A delivery robot backs up to its dock and charges through two of these parts, one above the other on a plastic block.

- Current: 5 A, several times a day.
- The dock touches with sprung pins, 6 mm across the tip, which land within 10 mm sideways and 2 mm in height of the part's middle.
- The two parts' centre lines are 22 mm apart.
- The block's face is flat, with a 3.4 mm hole 20 mm to one side of the middle. On the other side, also at 20 mm, a brass sleeve of 3.2 mm bore comes through flush and carries the current to the lead.
- Room for each: 75 mm long, 14 mm high.
- Nothing may stand proud of the contact face.
- Indoors, wiped with damp cloths; 3,000 a year.

Pins of 6 mm that land within 2 mm need a face at least 10 mm high, and I make it 12. Between the two contacts 10 mm of plastic remains. The length is 64 mm with round ends, which reaches past both screws.

The pins stay within 13 mm of the middle. The screw heads start 16.6 mm out, so a pin never rides on one. Both holes are countersunk to 6.8 mm for M3 heads, which then lie flush. The countersink goes 1.7 mm deep, and a thickness of 3 mm leaves 1.3 mm under it.

Brass conducts well and is easy to cut and countersink. Beside a countersink about 23 mm² of it remain, so 5 A hardly warms it. The blank is laser-cut from sheet, drilled, tumbled and nickel plated, so that the face doesn't tarnish.

The model, in OpenSCAD:

```openscad
// Charging contact.

$fn = 96;

CLEAR = 3.4;  // clearance hole for M3, ISO 273
COUNTERSINK_D = 6.8;  // for ISO 10642 M3
CONTACT = [64, 12, 3];
CONTACT_SCREW_X = 20;

eps = 0.01;

module slot_overall(length, width) {
    hull()
        for (x = [-1, 1] * (length - width) / 2)
            translate([x, 0]) circle(d = width);
}

// Through hole with a 90 degree countersink, its top at z = 0
module countersink_hole(d, sink_d, depth) {
    sink_depth = (sink_d - d) / 2;
    translate([0, 0, -depth - eps])
        cylinder(d = d, h = depth + 2 * eps);
    translate([0, 0, -sink_depth])
        cylinder(r1 = d / 2, r2 = sink_d / 2 + eps, h = sink_depth + eps);
}

module contact() {
    difference() {
        linear_extrude(CONTACT[2])
            slot_overall(CONTACT[0], CONTACT[1]);
        for (x = [-CONTACT_SCREW_X, CONTACT_SCREW_X])
            translate([x, 0, CONTACT[2]])
                countersink_hole(CLEAR, COUNTERSINK_D, CONTACT[2]);
    }
}

contact();
```
